One of two folding blades on a drone's lifting rotor that turns clockwise seen from above. Datum: the blade's pivot, 34 mm out from the shaft and parallel to it.
- It turns on an 8 mm screw in a steel bush, 12 outside and 12 long, with a waist of 11 over its middle 6 mm. The bush must never come loose.
- The hub leaves a gap of 14.6, of which washers and a spring take 2.6. The washers are 22 across.
- A hub block 32 wide ends 16.5 inboard of the pivot. The blade must fold at least 88° each way.
- Thrust: 54 N in hover at 2,540 rpm; 98 N at 3,400 rpm from 3.8 N·m. Speed is limited to 3,900 rpm.
- Forward flight at 15 m/s, with no flutter.
- The next rotor's shaft is 1,075 away and carries equal blades.
- Rain, sun, petrol. 720 a year.

Glass-filled PPS is stiff, takes up no water and shrugs off petrol. At this number it is moulded, with the steel bush laid in the mould; plastic fills the bush's waist and locks it.

The tip runs at 485 from the shaft, which leaves 105 to the next disc. The blade is widest, 68 seen from above, three tenths of the way out. Pitch falls from 22° to 8°, so that the given torque is used up at 3,400 rpm.

Flutter sets the thickness. From the neck to mid-span the section is 5 to 6.2 mm thick, up to the most that moulds solid, for stiffness in torsion. I estimate flutter from 4,400 rpm, still to be tested.

The blade rises 16 toward its tip, along the resultant of lift and centrifugal pull, so the neck is hardly bent. At the root a 12 mm boss fills the hub's gap. The web round it is only 4.7, with three gussets on each face that carry the flapping. Both edges end in a 0.9 land where the mould parts.

CAD program (CadQuery, mm):

```python
"""Blade CW."""

import math
import cadquery as cq

PROP_R = 485
PIVOT_R = 34
ROOT_R = 16
ROOT_T = 12
ROOT_L = 24
ROOT_DRAFT = 2
ROOT_WEB, ROOT_BOSS, GUSSET_W, GUSSET = 4.7, 20, 2.6, [(5, 5), (49, 1)]
GUSSETS, GUSSET_PITCH = 3, 5.5  # side by side, they share the flapping moment of forward flight
EYE_D = 12
EYE_WAIST = 11
EYE_WAIST_L = 6
BLADE_LAND = 0.9
BLADE = [(14, 14, -14, 0, 4.3, 0.5, 0), (28, 15, -15, 0, 5.2, 0.5, 0), (42, 17, -19, 0, 5.6, 0.5, 0), (60, 18, -29, 13, 5.9, 0.6, 1), (83, 20, -43, 22, 6.2, 0.75, 2),
         (112, 22, -46, 22, 6.2, 0.75, 3), (172, 21, -41, 18, 6, 0.75, 5.2), (256, 18, -32, 13.5, 5, 0.75, 8.5), (341, 14, -24, 10.5, 3.6, 0.75, 12),
         (416, 9, -17, 9, 2.2, 0.75, 15), (440, 5, -13.5, 8.5, 1.7, 0.75, 15.7), (PROP_R - PIVOT_R, 0, -10, 8, 1.4, 0.75, 16)]


def cos(degrees):
    return math.cos(math.radians(degrees))


def tan(degrees):
    return math.tan(math.radians(degrees))


def turn(profile):
    """Revolves (radius, z) corners about z."""
    return cq.Workplane("XZ").polyline(profile).close().revolve(360, (0, 0), (0, 1))


def blade_rows(count=30):
    """The blade's stations, closer together toward both ends, on curves that never overshoot the given rows."""
    rates = [[(v - u) / (b[0] - a[0]) for u, v in zip(a, b)] for a, b in zip(BLADE, BLADE[1:])]
    slopes = [rates[0], *([2 * p * q / (p + q) if p * q > 0 else 0 for p, q in zip(a, b)] for a, b in zip(rates, rates[1:])), rates[-1]]
    rows = []
    for i in range(count):
        x = BLADE[0][0] + (BLADE[-1][0] - BLADE[0][0]) * (1 - cos(180 * i / (count - 1)) + 2 * i / (count - 1)) / 4
        k = max(j for j in range(len(BLADE) - 1) if BLADE[j][0] <= x)
        h = BLADE[k + 1][0] - BLADE[k][0]
        t = (x - BLADE[k][0]) / h
        rows.append([(1 + 2 * t) * (1 - t) ** 2 * a + t * (1 - t) ** 2 * h * p + t * t * (3 - 2 * t) * b + t * t * (t - 1) * h * q
                     for a, b, p, q in zip(BLADE[k], BLADE[k + 1], slopes[k], slopes[k + 1])])
    return rows


def aerofoil(x, nose, tail, pitch, thickness, above, rise):
    """A section with a narrow land at each edge, where the mould parts."""
    def skin(side, share):
        ys = [(c, nose + (tail - nose) * c) for c in (0, 0.04, 0.12, 0.3, 0.5, 0.75, 1)]
        return [cq.Vector(x, y, rise + y * tan(pitch) + side * (BLADE_LAND / 2 + share * (thickness - BLADE_LAND) * 2.23 * c**0.4 * (1 - c) ** 0.9)) for c, y in ys]
    upper, lower = skin(1, above), skin(-1, 1 - above)
    steps = [0, 0.06, 0.15, 0.32, 0.52, 0.76, 1]
    return cq.Wire.assembleEdges([
        cq.Edge.makeSpline(upper, parameters=steps), cq.Edge.makeLine(upper[-1], lower[-1]),
        cq.Edge.makeSpline(lower[::-1], parameters=[1 - s for s in steps[::-1]]), cq.Edge.makeLine(lower[0], upper[0])])


EYE_OUTSIDE = [(d / 2, s * z) for s, order in ((-1, 1), (1, -1)) for d, z in [(EYE_D, ROOT_T / 2), (EYE_D, EYE_WAIST_L / 2), (EYE_WAIST, EYE_WAIST_L / 2)][::order]]


def make_blade_ccw():
    """Along x from its pivot; the leading edge is toward +y."""
    boss = cq.Workplane("XY").circle(ROOT_BOSS / 2).extrude(ROOT_T / 2, taper=ROOT_DRAFT)
    blade = (
        cq.Workplane("XY")
        .center(ROOT_L / 2, 0)
        .slot2D(ROOT_L + 2 * ROOT_R, 2 * ROOT_R)
        .extrude(ROOT_WEB / 2, taper=ROOT_DRAFT)
        .union(boss)
        .mirror("XY", union=True)
    )
    for i in range(GUSSETS):
        gusset = (
            cq.Workplane("XZ")
            .workplane(offset=(i - (GUSSETS - 1) / 2) * GUSSET_PITCH - GUSSET_W / 2)
            .polyline(GUSSET + [(x, -z) for x, z in GUSSET[::-1]])
            .close()
            .extrude(GUSSET_W)
        )
        blade = blade.union(gusset)
    blade = blade.union(cq.Workplane(obj=cq.Solid.makeLoft([aerofoil(*row) for row in blade_rows()])))
    return blade.cut(turn([(0, -ROOT_T / 2), *EYE_OUTSIDE, (0, ROOT_T / 2)]))


def make_blade_cw():
    return make_blade_ccw().mirror("XZ")


result = make_blade_cw()
```
